- An intermediate gear in a floor robot's wheel drive. It takes the motion from one shaft and passes it on, slower, to the next.
- It turns on a fixed steel pin, 2 mm in diameter. Axial datum: the face of the pedestal round that pin; the lid is 6.45 mm above it.
- Driven by a pinion of module 0.5, 12 teeth, profile shift +0.3, at a centre distance of 11.5 mm. Its teeth reach from below the datum up to 3.15 mm.
- Below that pinion, on the same shaft, is a wheel 17.7 mm across. Its upper face is 0.4 mm below the datum, or 0.3 when that shaft's end play is taken up.
- Drives a wheel of module 0.6, 37 teeth, shift -0.3, at 14.7 mm. Its teeth lie 3.4 to 6.35 mm above the datum.
- Beside that wheel, on the same shaft, is a pinion 10.2 mm across, reaching from below the datum to 3.4 mm.
- Speed 660 rpm; peak torque 0.067 N m; greased for life.
- 120,000 a year, two in each robot.

The centre distances settle the teeth. For the driven wheel, 2 x 11.5 / 0.5 - 12 = 34 teeth. For the pinion, 2 x 14.7 / 0.6 - 37 = 12. Twelve teeth would be undercut at 20 degrees, so the pinion is shifted by +0.3. The 34-tooth wheel takes -0.3 to suit its own driver.

Both are moulded as one piece in acetal, which runs well on steel with a little grease. The wheel is 2.8 mm wide and the pinion 3.45. The whole is 6.25 mm long, which leaves 0.2 mm of end play. The wheel's tips reach 8.85 mm from the axis and clear the neighbouring pinion by 0.7.

The pinion works hardest: 67 N mm / 3.6 mm = 19 N on 2.95 mm of face, or about 35 MPa with a form factor of 0.3.

The bore is 2.15 mm, for free running. The mould parts between wheel and pinion, and the gate sits on the wheel's free face, away from the teeth. There its vestige sweeps over the wheel on the driver's shaft, with as little as 0.3 mm between the two faces. A vestige needs 0.6, so the gate is sunk in a dimple 2 mm wide and 0.4 deep, 4 mm from the axis, which gives it 0.7.

CAD program (CadQuery, mm):

```python
"""Second gear. The brief's datum, the pedestal's face, is at z = 3.15; z runs toward the lid."""

from math import acos, cos, degrees, pi, radians, sin, tan
import cadquery as cq

THIN = 1.5
DRAFT = 0.6
RUN = 0.15  # play of a moulded bore on a steel pin
ARM_X = (120.2, 122, 127.5, 133.3)  # inner face, floor, split line, outer face
WHEEL_STAGES = ((0.5, 12, 34), (0.5, 12, 34), (0.6, 12, 37), (0.7, 12, 29))  # module, pinion, wheel
SHIFT, BACKLASH, PIN_D = 0.3, 0.16, 2


def polar(r, angle):
    """The point at r from the origin, angle degrees from the first axis."""
    return r * cos(radians(angle)), r * sin(radians(angle))


def gear_outline(module, teeth, shift, z):
    """Involute teeth of 20 degrees, the first on the x axis."""
    pitch, pressure = module * teeth / 2, radians(20)
    base, root, tip = pitch * cos(pressure), pitch + module * (shift - 1.25), pitch + module * (shift + 1)
    thickness = module * (pi / 2 + 2 * shift * tan(pressure) - BACKLASH / 2)

    def flank(r):
        angle = acos(min(base / r, 1))
        return r, degrees(thickness / (2 * pitch) + tan(pressure) - pressure - tan(angle) + angle)

    start = max(base, root)
    low, middle, high = flank(start), flank(start + 0.42 * (tip - start)), flank(tip)
    outline = cq.Workplane("XY", origin=(0, 0, z)).moveTo(*polar(root, low[1] - 360 / teeth))
    for k in range(teeth):
        at = 360 * k / teeth
        outline = outline.lineTo(*polar(root, at - low[1]))
        if root < base:
            outline = outline.lineTo(*polar(base, at - low[1]))
        outline = (
            outline.threePointArc(polar(middle[0], at - middle[1]), polar(tip, at - high[1]))
            .lineTo(*polar(tip, at + high[1]))
            .threePointArc(polar(middle[0], at + middle[1]), polar(start, at + low[1]))
        )
        if root < base:
            outline = outline.lineTo(*polar(root, at + low[1]))
    return outline.close()


GEAR_ROOM = (ARM_X[1] + 0.2, ARM_X[3] - THIN - 0.1)
GEAR_W = GEAR_ROOM[1] - GEAR_ROOM[0]
PLANES = (3, 6.3)  # the heights, from z = 0, where the train's three planes of mesh meet
SECOND_FOOT = PLANES[0] + 0.25
SECOND_STEP = PLANES[1] - 0.25  # top of the wheel, foot of the pinion
BORE_R, LEAD = (PIN_D + RUN) / 2, 0.3
GATE_R, DIMPLE_D, DIMPLE_DEPTH = 4, 2, 0.4  # from the axis to the gate, and the dimple that the gate is sunk in


def pinion_of(stage, z):
    return gear_outline(stage[0], stage[1], SHIFT, z)


def wheel_of(stage, z):
    return gear_outline(stage[0], stage[2], -SHIFT, z)


wheel = wheel_of(WHEEL_STAGES[1], SECOND_FOOT).extrude(SECOND_STEP - SECOND_FOOT)
pinion = pinion_of(WHEEL_STAGES[2], SECOND_STEP).extrude(GEAR_W - SECOND_STEP)

# the pin's bore, with a lead-in chamfer at the foot
bore = (
    cq.Workplane("XZ")
    .polyline([
        (0, SECOND_FOOT),
        (BORE_R + LEAD, SECOND_FOOT),
        (BORE_R, SECOND_FOOT + LEAD),
        (BORE_R, GEAR_W),
        (0, GEAR_W),
    ])
    .close()
    .revolve(360, (0, 0, 0), (0, 1, 0))
)

# keeps the gate's vestige off the wheel below
dimple = (
    cq.Workplane("XY", origin=(GATE_R, 0, SECOND_FOOT))
    .circle(DIMPLE_D / 2)
    .extrude(DIMPLE_DEPTH, taper=DRAFT)
)

result = wheel.union(pinion).cut(bore).cut(dimple)
```
